A drone of 54 kg, loaded, stands on four legs, each leaning inward by 29° from a foot 291 mm from the centre line. Measured along the leg's axis from the floor, the foot's shoulder is at 21 mm and the upper socket's at 457 mm. Both send a tongue into the leg, 16 mm long at the foot and 47 mm at the socket. The tongues are 19.4 mm wide and 10.8 mm deep in the direction of flight, with a rib 8.6 mm wide that reaches 11.7 mm from the axis toward the drone's nearer end, and at the foot as far the other way. The socket's rib has two M4 threads in its face toward the nearer end, 424 and 446 mm up the axis. From 34 mm behind the axis, toward the drone's middle, the end plate of a battery bay stands over the leg, with its lower edge 374 mm above the floor. In a 4 g landing on two feet, one leg takes 1.06 kN upward at the middle of the foot. The drone cruises at 90 km/h, so drag counts. Plan for 240 legs a year.

The worst bending is where the upper tongue ends, 197 mm inboard of the foot: 1,060 × 197 = 209 N m. A round tube would carry it but drag more, so I have a streamlined hollow section extruded, 22.4 mm thick and 64 mm from nose to tail. The rear legs meet the wind tail first, so they gain less. Its side walls are 1.4 mm and its modulus across the thin way is about 1,030 mm³. That gives 203 MPa, and the thrust along the leg adds 5. 6061-T6 typically yields at some 275, but an extrusion is guaranteed only 240. The margin is thus about 15% with the full wall. Side walls of 1.2 mm would leave only 2%, and one of those that is extruded 0.1 mm thin, which is within the usual tolerance, would bring some 250 MPa, so the leg might yield in such a landing. From 1.4 mm, side walls that come out 0.2 mm thin still have 1.2, which brings some 235 MPa and leaves the 2%. Even then the leg bends before it absorbs much.

The same die shapes the inside to the tongues, 0.1 mm clear for adhesive. An extruder holds such a width to some ±0.2 mm, which can use up the whole gap, so I ask the designer of the foot and the socket to have each batch of bars measured first, and the tongues milled 0.1 mm a side clear of what they measure. Two small lips behind them keep them from sliding back into the hollow tail.

Each leg is then sawn to 436 mm. The tail is milled back at a slant at both ends, and two 4.5 mm holes through the nose wall take screws into the upper tongue, as a second hold beside the bond.

The part in CadQuery (millimetres):

```python
"""Leg. A streamlined hollow section; two lips inside it key the tongues."""

import cadquery as cq

LEG_S = (21, 457)
LEG_SCREW_S = (424, 446)
LEG_HALF = 11.2  # side walls of 1.4, which still have 1.2 when extruded 0.2 thin
LEG_NOSE = 13
LEG_TAIL = 51
CELL = (9.8, 5.5, 4.4, 11.8)  # half sizes of the cross that a tongue fills in the leg
LEG_CUTS = [[(24, 21), (LEG_TAIL, 48)], [(13, 457), (LEG_TAIL, 394)]]
CLEAR = {3: 3.4, 4: 4.5, 5: 5.5}


def both_sides(points):
    """The closed outline whose right half is given."""
    return [*points, *[(-x, y) for x, y in reversed(points) if x]]


def outline(points, radius):
    return cq.Sketch().polygon([*points, points[0]]).vertices().fillet(radius).reset()


def leg_bar(section):
    return cq.Workplane("XY", origin=(0, 0, LEG_S[0])).placeSketch(section).extrude(LEG_S[1] - LEG_S[0])


a, b, c, d = CELL
outside = outline(both_sides([(5, -LEG_NOSE), (LEG_HALF, -6), (LEG_HALF, 12), (1, LEG_TAIL)]), 0.8)
inside = outline(both_sides([(c, -d), (a, -b), (a, b), (a - 2, b), (a - 2, b + 1.2), (a, b + 1.2), (a, d), (1.3, 45)]), 0.1)

leg = leg_bar(outside).cut(leg_bar(inside))
for (y0, z0), (y1, z1) in LEG_CUTS:
    leg = leg.cut(cq.Workplane("YZ").polyline([(y0, z0), (y1, z1), (y1, z0)]).close().extrude(LEG_HALF, both=True))

leg = (
    leg.copyWorkplane(cq.Workplane("XZ", origin=(0, -LEG_NOSE, 0)))
    .pushPoints([(0, s) for s in LEG_SCREW_S])
    .circle(CLEAR[4] / 2)
    .cutBlind(-(LEG_NOSE - CELL[3] + 0.8))
)

result = leg
```
